Air pressure tries to push a sputter gun's shaft into its vacuum chamber. If the main grip is left slack, a second stop on the shaft must catch it. The user moves this stop to set the depth.

- Shaft: 19.05 mm, ground, also a sealing surface, so it must not be scored.
- The stop rests on the end of a cap, a flat ring from 19.3 to 31 mm in diameter.
- Behind the cap there are 62 mm of bare shaft up to a box. At least 41 mm of this must stay free for travel.
- Load: 57 N along the shaft, from air and the gun's weight.
- It is set and freed with one hex key, without taking anything off the shaft.
- It works in room air. 200 a year.

A set screw would mark the shaft, so the collar clamps all round: one slit, closed by one M5 screw. Aluminium 6061 is softer than the shaft. It is turned, drilled and slit.

At 1.5 N m the screw pulls with 1.5 / (0.2 × 0.005) = 1,500 N. Two sides of the bore at a friction of 0.15 hold 450 N, about eight times the load.

At 14 mm thick it leaves 48 mm of travel. The 40 mm outside gives the screw room at 15 mm from the axis, with 2.7 mm of metal between its clearance hole and the 19.1 mm bore. It also covers the cap's whole end face.

The screw head has a flat seat, bored 9 mm across, 6 mm from the middle of the slit. The far side is tapped right through. The slit is 2 mm wide, and the rims have 0.6 mm chamfers for the fingers.

The model, in CadQuery:

```python
"""Collar."""

import cadquery as cq

M5_CLEAR = 5.5
SHAFT_FIT = 19.1
COLLAR_D = 40
COLLAR_T = 14
COLLAR_SLIT = 2
COLLAR_SCREW_R, COLLAR_SEAT, COLLAR_SINK = 15, 6, 9

ring = (
    cq.Workplane("XY")
    .circle(COLLAR_D / 2)
    .extrude(COLLAR_T)
    .edges("%CIRCLE")
    .chamfer(0.6)
    .faces(">Z")
    .workplane()
    .hole(SHAFT_FIT)
)

slit = cq.Workplane("XY").box(COLLAR_D, COLLAR_SLIT, COLLAR_T, centered=(False, True, False))

screw_plane = cq.Workplane("XZ", origin=(COLLAR_SCREW_R, 0, COLLAR_T / 2))
thread = screw_plane.circle(5 / 2).extrude(-COLLAR_D / 2)
clearance = screw_plane.circle(M5_CLEAR / 2).extrude(COLLAR_SEAT)
sink = (
    screw_plane.workplane(offset=COLLAR_SEAT)
    .circle(COLLAR_SINK / 2)
    .extrude(COLLAR_D / 2 - COLLAR_SEAT)
)

result = ring.cut(slit).cut(thread).cut(clearance).cut(sink)
```
